The door of a control box is held by a sliding stay, a strip of 3 mm steel. I need one small part for both of its joints.

At the first joint the stay swings on a fixed steel bar through about 130°. It has a 10.6 mm hole there, and an M6 bolt comes up through the bar and stands 11.5 mm proud of it. At the second, the part is bolted tight to the stay's other end and runs along a slot 10.6 mm wide in a 3 mm steel rail on the door. An M6 bolt stands 9 mm proud of the stay there. The slot's end meets the part and stops the door.

The moving sheet must stay free however hard the bolt is tightened, and it must not lift off. Loads are no more than a hand's push on the door. It has to go on with an ordinary spanner. Two per box, 300 a year.

Tight bolt, free sheet: that calls for a nut with a shoulder slightly longer than the sheet is thick. The shoulder is 3.6 mm long, so when its end is drawn hard against the bar or stay, a 3 mm sheet keeps 0.6 mm of play.

The shoulder is 10 mm in diameter and runs in the 10.6 mm hole or slot. It leaves a 2 mm wall round the M6 thread, plenty for a hand's push when the slot's end meets it. Its end has a 0.3 mm chamfer.

The head is a hexagon 14 mm across flats and 6 mm high. It overlaps the hole by 1.7 mm all round, so the sheet can't lift off. The thread runs right through all 9.6 mm, so either bolt gets a full grip and the longer one may stand out at the top.

It is turned from S235 hexagon bar, tapped and parted off, so the flats need no milling, then zinc plated.

CAD program (CadQuery, mm):

```python
"""Stay bush. A shouldered nut: its bolt draws the shoulder's end tight on z = 0, and the sheet under its head stays free."""

import math

import cadquery as cq

SHEET = 3
STAY_PLAY = 0.6
STAY_BUSH_D, STAY_BUSH_HEAD, STAY_BUSH_CHAMFER = 10, (14, 6), 0.3

head = (
    cq.Workplane("XY", origin=(0, 0, SHEET + STAY_PLAY))
    .polygon(6, STAY_BUSH_HEAD[0] / math.cos(math.pi / 6))
    .extrude(STAY_BUSH_HEAD[1])
)

bush = (
    cq.Workplane("XY")
    .circle(STAY_BUSH_D / 2)
    .extrude(SHEET + STAY_PLAY)
    .union(head)
    .faces(">Z")
    .workplane()
    .hole(6)
    .faces("<Z")
    .edges()
    .chamfer(STAY_BUSH_CHAMFER)
)

result = bush
```
